A switchgear cabinet locks its control plug when the breaker truck is in place. The truck needs a bracket that presents a tab to that lock.

Datum: the lower of two M6 screws on a vertical seat that faces the operator.
- The second screw is 115 mm above the first.
- The tab's front face stands 105 mm ahead of the seat.
- The tab is 27 mm wide, from 9 to 36 mm left of the screws, and 12 mm high, with its top edge 144 mm above the datum.
- The lock pushes the tab back toward the seat with up to 50 N.
- Indoor use with occasional condensation.
- 1500 a year.

The tab has to stand 105 mm out from its screws and take a push straight back. I cut the bracket from 2 mm DC01 by laser and fold it three times: foot, upright wall, shelf, tab. No die is needed at 1500 a year, and powder coating covers the condensation.

The wall runs in the direction of the push, so it is loaded edge-on. The push acts 22.5 mm beside the screw line: 50 N x 22.5 mm = 1.1 N m on a foot 137 mm high, which is 12 MPa. The shelf is 27 mm wide at the tab and tapers toward the rear, where it carries less. The folds stop at least 5 mm short of the corners they share, so that they don't foul each other. The foot has two 6.6 mm holes, and the tab's top corners are cut off by 5 mm.

The part in CadQuery (millimetres):

```python
"""Plug bracket. Its tab works the cabinet's lock of the secondary plug.

Drawn in the breaker's coordinates: the lower screw meets the seat at (301, 58, 502).
x points to the operator's right, y away from the operator and z up.
"""

import cadquery as cq

CLEAR = {3: 3.4, 4: 4.5, 5: 5.5, 6: 6.6, 8: 9, 10: 11, 12: 13.5, 16: 17.5}  # screw holes, ISO 273
BARRIER_T = 2
BARRIER_Y = 60
BARRIER_TOP = 633
TOP_SCREW_X, TOP_SCREW_Z = 301, (502, 617)
PLUG_BRACKET_X, PLUG_BRACKET_W, PLUG_BRACKET_FRONT, PLUG_BRACKET_Z, PLUG_TAB = 259, 53, -47, (492, 505), (27, 12)

x, t, seat, front, top = PLUG_BRACKET_X, BARRIER_T, BARRIER_Y - BARRIER_T, PLUG_BRACKET_FRONT, BARRIER_TOP + 1
(foot, low), (tab_w, tab_h), gap, corner = PLUG_BRACKET_Z, PLUG_TAB, 2 * t + 1, 21
near, far, tab = front + gap, seat - gap - t, x + 3 * t

walls = (
    cq.Workplane("XY", origin=(0, 0, foot))
    .moveTo(x + PLUG_BRACKET_W, seat)
    .lineTo(x + 2 * t, seat)
    .tangentArcPoint((-2 * t, -2 * t))
    .lineTo(x, near)
    .lineTo(x + t, near)
    .lineTo(x + t, seat - 2 * t)
    .tangentArcPoint((t, t))
    .lineTo(x + PLUG_BRACKET_W, seat - t)
    .close()
    .extrude(top - gap - foot)
)
relief = (
    cq.Workplane("YZ", origin=(x, 0, 0))
    .polyline([(front, foot), (seat - gap, foot), (seat - gap, low), (front + corner, low), (front, low + corner)])
    .close()
    .extrude(t)
)
top_bend = (
    cq.Workplane("XZ", origin=(0, far, 0))
    .moveTo(tab + 1, top)
    .lineTo(x + 2 * t, top)
    .tangentArcPoint((-2 * t, -2 * t))
    .lineTo(x, top - gap - t)
    .lineTo(x + t, top - gap - t)
    .lineTo(x + t, top - 2 * t)
    .tangentArcPoint((t, t))
    .lineTo(tab + 1, top - t)
    .close()
    .extrude(far - near)
)
flange = (
    cq.Workplane("XY", origin=(0, 0, top - t))
    .polyline([(tab, near), (tab + tab_w, near), (tab + tab_w, near + 10), (tab, far)])
    .close()
    .extrude(t)
)
lip = (
    cq.Workplane("YZ", origin=(tab, 0, 0))
    .moveTo(front, top + tab_h)
    .lineTo(front, top + t)
    .tangentArcPoint((2 * t, -2 * t))
    .lineTo(near + 1, top - t)
    .lineTo(near + 1, top)
    .lineTo(front + 2 * t, top)
    .tangentArcPoint((-t, t))
    .lineTo(front + t, top + tab_h)
    .close()
    .extrude(tab_w)
    .edges("|Y and >Z")
    .chamfer(5)
)
screws = (
    cq.Workplane("XZ", origin=(0, seat, 0))
    .pushPoints([(TOP_SCREW_X, z) for z in TOP_SCREW_Z])
    .circle(CLEAR[6] / 2)
    .extrude(t)
)

result = walls.cut(relief).union(top_bend).union(flange).union(lip).cut(screws)
```
